A small DC motor drives a servo's gear train through this pinion. Heights run up from the motor's face.

- Motor shaft: 1.5 mm across, ending at z = 4.0; its last 2.8 mm is knurled, 1.58 over the crests
- It drives a 49-tooth wheel at 8.85 mm centres: module 0.3, shift -0.4, pressure angle 20°, z = 2.4 to 3.7; ratio 4.9
- It turns in a 4.5 mm bore; the motor's pilot fills that up to z = 0.8, and a bush closes it from z = 4.5
- 14,200 rpm running free, 22 mN m at stall
- Must not slip on the shaft when the output jams
- 15,000 a year
- Greased

The ratio and centres leave ten teeth of module 0.3, 3.84 mm across the tips, so the pinion clears its bore by 0.33 all round. At stall they carry 0.022 / 0.0015 = 15 N, little enough for tempered 42CrMo4 without hardening.

The grip on the shaft sets the length. The wheel is only 1.3 mm wide, but the pinion is 2.8 mm long and covers the whole knurl, from z = 1.2 to 4.0. The bore is drilled to 1.5 mm, and the knurl's 1.58 mm crests bite into it, so a jam doesn't rest on a smooth press fit alone. Between bore and tooth roots 0.5 mm of steel is left to take that press.

It is turned and drilled in one chucking, which keeps bore and outside true to each other, and then hobbed. A 0.1 mm lead-in at the lower end of the bore starts it on the shaft.

The part in FreeCAD (millimetres):

```python
"""Motor pinion. Origin at its lower end, 1.2 above the motor's face."""

import math
import FreeCAD as App
import Part
from FreeCAD import Vector

BREAK = 0.15  # chamfer of small turned edges
SLACK = 0.1  # between faces that mustn't meet, and the finest chamfer


class Gear:
    def __init__(self, module, teeth, shift):
        self.module = module
        self.teeth = teeth
        self.shift = shift

    @property
    def pitch_r(self):
        return self.module * self.teeth / 2

    @property
    def tip_r(self):
        return self.pitch_r + self.module * (1 + self.shift)

    @property
    def root_r(self):
        return self.pitch_r - self.module * (1.25 - self.shift)


PRESSURE_ANGLE = 20
THINNING = 0.01  # off each tooth: 0.02 of backlash in a mesh
MOTOR_PINION = Gear(0.3, 10, 0.4)
MOTOR_SHAFT_D = 1.5
MOTOR_PINION_L = 2.8


def half_section(corners):
    """(radius, height) corners, to be revolved about z."""
    points = [Vector(r, 0, z) for r, z in corners]
    return Part.Face(Part.makePolygon(points + points[:1]))


def tooth_gaps(gear):
    """The involute gaps of a gear that has a tooth on +x."""
    pressure = math.radians(PRESSURE_ANGLE)
    base_r, outer_r = gear.pitch_r * math.cos(pressure), gear.tip_r + 0.01
    start_r = max(base_r, gear.root_r)
    gap_at_pitch = gear.module * (math.pi / 2 - 2 * gear.shift * math.tan(pressure)) + THINNING

    def flank_point(radius):
        roll = math.acos(min(1, base_r / radius))
        angle = gap_at_pitch / (2 * gear.pitch_r) + math.tan(roll) - roll - (math.tan(pressure) - pressure)
        return Vector(radius * math.cos(angle), radius * math.sin(angle), 0)

    flank = [flank_point(start_r + (outer_r - start_r) * (k / 5) ** 1.5) for k in range(6)]
    foot = flank[0] * (gear.root_r / start_r)
    curve = Part.BSplineCurve()
    curve.interpolate(flank)
    side = [Part.makeLine(foot, flank[0])] if gear.root_r < base_r else []
    side += [curve.toShape(), Part.makeLine(flank[-1], Vector(outer_r + gear.module, 0, 0))]
    other_side = [edge.mirror(Vector(0, 0, 0), Vector(0, 1, 0)) for edge in reversed(side)]
    root = Part.Arc(Vector(foot.x, -foot.y, 0), Vector(gear.root_r, 0, 0), foot).toShape()
    gap = Part.Face(Part.Wire(side + other_side + [root]))
    return [
        gap.rotated(Vector(0, 0, 0), Vector(0, 0, 1), (k + 0.5) * 360 / gear.teeth)
        for k in range(gear.teeth)
    ]


def chamfered(radius, low, high, below=0.0, above=0.0):
    """One diameter of a profile, with a chamfer at either end."""
    start = [(radius - below, low), (radius, low + below)] if below else [(radius, low)]
    end = [(radius, high - above), (radius - above, high)] if above else [(radius, high)]
    return start + end


def closed(profile, bore=0.0, below=0.0, above=0.0):
    """The half section of a profile round a bore, which may have lead-ins."""
    low, high, r = profile[0][1], profile[-1][1], bore / 2
    top = [(r + above, high), (r, high - above)] if above else [(r, high)]
    bottom = [(r, low + below), (r + below, low)] if below else [(r, low)]
    return half_section(profile + top + bottom)


def motor_pinion_profile():
    return chamfered(MOTOR_PINION.tip_r, 0, MOTOR_PINION_L, below=BREAK)


section = closed(motor_pinion_profile(), MOTOR_SHAFT_D, below=SLACK)
# the seam of the turned faces falls in a gap, so that no tooth is split
section.rotate(Vector(0, 0, 0), Vector(0, 0, 1), 180 / MOTOR_PINION.teeth)
pinion = section.revolve(Vector(0, 0, 0), Vector(0, 0, 1), 360)
pinion = pinion.cut([gap.extrude(Vector(0, 0, MOTOR_PINION_L)) for gap in tooth_gaps(MOTOR_PINION)])

result = pinion
Part.show(result)
```
